A pen arm swings about a plumb axis, and this piece ties the top of the arm's upright bar to that axis. Datum: the axis, at the underside of the upper bearing's flange. The pivot is a steel dowel pin, 3 mm m6 x 14, knurled over one half; about 7 mm of it must stand up into the bearing.

The bar is 3 mm ABS. Its face lies 53 mm from the axis toward -y. A slot through it, 4.2 mm wide and 5.2 mm high, is centred 0.9 mm toward -x and 6.4 mm below the datum, and leans 5.5 degrees toward +x. When the arm is lowered, a fixed post comes up underneath, within 22 mm of the axis, to 7.4 mm below the datum. The bearing's carrier hangs down beside the pivot, its face 7 mm from the axis toward +y. Sideways load at the pin is up to 10 N. One a year.

The post leaves little depth near the axis, while the bar's joint wants plenty. So the link is 14 mm deep at the bar and steps up to 7 mm from 24 mm out to the pivot. Its underside there passes 0.2 mm above the post. At the step, 10 N x 24 mm on a 9.6 x 7 mm section gives about 2 MPa.

The hub is 13 mm across, and turns 0.5 mm clear of the bearing's carrier. A 2.97 mm reamed hole grips the pin's knurled half over 7 mm. The top face sits 0.2 mm below the bearing's flange, so it doesn't rub.

At the other end a 10 mm wide block meets the bar, and a 4 x 5 mm tenon, leaning with the slot, locates it for gluing. Three small grooves run down one edge. Powder-printed nylon takes the step and the tilted tenon without support.

CAD program (CadQuery, mm):

```python
"""Top link, drawn in a frame that leans 5.5 degrees toward +x. The brief's datum is plumb(0, 0, 169.2)."""

import math
import cadquery as cq

PLAY = 0.2
MAST_RAKE = 5.5
ARM_X = 58.5
SWING_X = 69
SWING_Y = 12
PIN_L = 14
PIN_HOLE = 2.97
TOP_LINK_Z = (155, 169)
LINK_W = 10
LINK_HUB_D = 13
TOP_LINK_STEP = -24  # from here to its pivot the top link is half as deep, and passes over the fixed post
BAR_Y = -41
BAR_T = 3
BAR_FOOT = (1, -6)
BAR_HEAD = (-7, 185)
TENON_W, TENON_H, TENON_Z = 4, 5, (11, 70, 162)


def bar_x(z):
    """Where the middle of the arm's upright bar lies at height z."""
    return BAR_FOOT[0] + (BAR_HEAD[0] - BAR_FOOT[0]) * (z - BAR_FOOT[1]) / (BAR_HEAD[1] - BAR_FOOT[1])


def tenon(z):
    length = BAR_T - PLAY
    return cq.Workplane("XY").box(TENON_W, length, TENON_H).translate((bar_x(z), BAR_Y - length / 2, z))


RAKE = math.radians(MAST_RAKE)
AHEAD, AXIS = (math.cos(RAKE), 0, math.sin(RAKE)), (-math.sin(RAKE), 0, math.cos(RAKE))  # level and plumb, in the program's leaning frame
PLUMB = cq.Plane(origin=(SWING_X - ARM_X, SWING_Y, 0), xDir=AHEAD, normal=AXIS)


def plumb(x, y, z):
    """A point measured from the swing axis, in the arm's leaning frame."""
    return PLUMB.toWorldCoords((x, y, z))


def link_end(z):
    """Where a link meets the bar at height z, measured from the swing axis."""
    return PLUMB.toLocalCoords(cq.Vector(bar_x(z), BAR_Y, z))


def swing_link(z0, z1, tenon_z):
    """From the swing axis to its tenon in the bar."""
    level = cq.Workplane(cq.Plane(origin=plumb(0, 0, z0), xDir=AHEAD, normal=AXIS))
    end = link_end(tenon_z)
    x, y = end.x, end.y + 7
    hub = level.circle(LINK_HUB_D / 2).extrude(z1 - z0)
    strap = (
        level.pushPoints([(x / 2, y / 2)])
        .slot2D(math.hypot(x, y) + LINK_W - 0.4, LINK_W - 0.4, math.degrees(math.atan2(y, x)))
        .extrude(z1 - z0)
    )
    head = level.pushPoints([(x, end.y + 7 / 2)]).rect(LINK_W, 7).extrude(z1 - z0)
    return hub.union(strap).union(head).union(tenon(tenon_z))


(z0, z1), end = TOP_LINK_Z, link_end(TENON_Z[2])
level = cq.Workplane(cq.Plane(origin=plumb(0, 0, z0), xDir=AHEAD, normal=AXIS))

step = (
    level.pushPoints([(0, (TOP_LINK_STEP + LINK_W) / 2)])
    .rect(2 * LINK_W, LINK_W - TOP_LINK_STEP)
    .extrude(z1 - PIN_L / 2 - z0)
)
side_holes = (
    level.pushPoints([(end.x * share - LINK_W / 2, (end.y + 7) * share) for share in (0.6, 0.75, 0.9)])
    .circle(1.6 / 2)
    .extrude(z1 - z0)
)
pin_hole = level.circle(PIN_HOLE / 2).extrude(z1 - z0)

result = swing_link(z0, z1, TENON_Z[2]).cut(step).cut(side_holes).cut(pin_hole)
```
